Surround for a touchpad in a console's palm rest, including its left and right click buttons. Origin: middle of the deck's opening, y to the rear, heights from the deck's underside.

- Deck: 2 mm thick, opening 82.6 x 79.6 mm with corners of 8.3 mm radius.
- Touchpad module: 90 mm wide from y -37 to 29, then 70 mm wide on to y 36, its top 1.5 mm below the deck's underside. It is screwed up against the deck from below, outside the frame.
- The finger needs at least 55 x 43 mm of pad, centred at y 7.
- Two click switches lie at x ±10, y -29.5, level with the module's top.
- A closing lid comes within 2.1 mm of the deck's upper face.
- Buttons are pressed by a fingertip, many times a day, indoors.
- 3,000 a year; the surround is in full view.

Surround and buttons can be a single ABS moulding, because the buttons move so little that the plastic itself can be the hinge.

The frame is 82 x 79 mm, 0.3 mm smaller than the opening on each side, and stands 0.5 mm over the deck, clear of the lid. Side flanges 1.5 mm thick reach under the deck and fill the gap above the module, so the module clamps the frame without screws. The finger opening is 64 x 51 mm at the top, with walls sloped 20 degrees to lead the finger in; 61 x 48 mm of pad remains.

In front the wall is thinned to 1.5 mm and split by a 1 mm slot. Each half is a tongue rooted 34 mm from the middle. A 2.5 mm pin under it stands 0.5 mm above the switch and 24 mm from the root. Closing that gap strains the root by 3 x 1.5 x 0.5 / (2 x 24²) = 0.2%, little for ABS, and takes about 1.5 N. The gate sits on a hidden flange edge.

The part in OpenSCAD (millimetres):

```openscad
/*
Touchpad frame. The touchpad's surround; its front is split into two springy buttons.

Drawn in its place in the console: the middle of the deck's opening is at x 0, y -308.5, and the deck's underside at z 18.5.
*/

$fn = 96;

SIDES = [1, -1];
DECK_Z = 20.5;
WALL = 2;
UNDER = DECK_Z - WALL;
PAD_Y = -308.5;
PAD_FRAME = [82, 79];
PAD_OPEN_Y = -301.5;
PAD_OPEN = [64, 51];
PAD_Z = 17;
PAD_X = 45;
CLICK_X = 10;
CLICK_Y = -338;
CLICK_ROOT = 34;

top = DECK_Z + 0.5;
front = PAD_Y - PAD_FRAME[1] / 2;
edge = PAD_OPEN_Y - PAD_OPEN[1] / 2;
frame_r = 8;
open_r = 4;
taper = 20;
eps = 0.01;

// A box between two limits on each axis.
module block(x, y, z) {
    translate([min(x), min(y), min(z)])
        cube([abs(x[1] - x[0]), abs(y[1] - y[0]), abs(z[1] - z[0])]);
}

module frame() {
    translate([0, PAD_Y, UNDER])
        linear_extrude(top - UNDER)
            offset(r = frame_r)
                square([PAD_FRAME[0] - 2 * frame_r, PAD_FRAME[1] - 2 * frame_r], center = true);

    for (s = SIDES)  // flanges under the deck
        block([s * (PAD_FRAME[0] / 2 - 1.5), s * PAD_X], [edge + 2, edge + 42], [PAD_Z, UNDER]);

    block([-PAD_OPEN[0] / 2 - 0.5, PAD_OPEN[0] / 2 + 0.5], [edge, edge + PAD_OPEN[1] + 0.5], [PAD_Z, UNDER]);
}

// Narrows downwards from the top face.
module opening() {
    depth = top - PAD_Z;
    hull()
        for (sx = SIDES, sy = SIDES)
            translate([
                sx * (PAD_OPEN[0] / 2 - open_r),
                PAD_OPEN_Y + sy * (PAD_OPEN[1] / 2 - open_r),
                PAD_Z - eps
            ])
                cylinder(
                    h = depth + 2 * eps,
                    r1 = open_r - (depth + eps) * tan(taper),
                    r2 = open_r + eps * tan(taper)
                );
}

module buttons() {
    for (s = SIDES)
        translate([s * CLICK_X, CLICK_Y, PAD_Z + 0.5])
            cylinder(h = 2.5, d = 2.5);
}

union() {
    difference() {
        frame();
        opening();
        block([-CLICK_ROOT, CLICK_ROOT], [front - eps, edge + 2], [PAD_Z - eps, top - 1.5]);
        block([-0.5, 0.5], [front - eps, edge + 2], [PAD_Z - eps, top + eps]);
    }
    buttons();
}
```
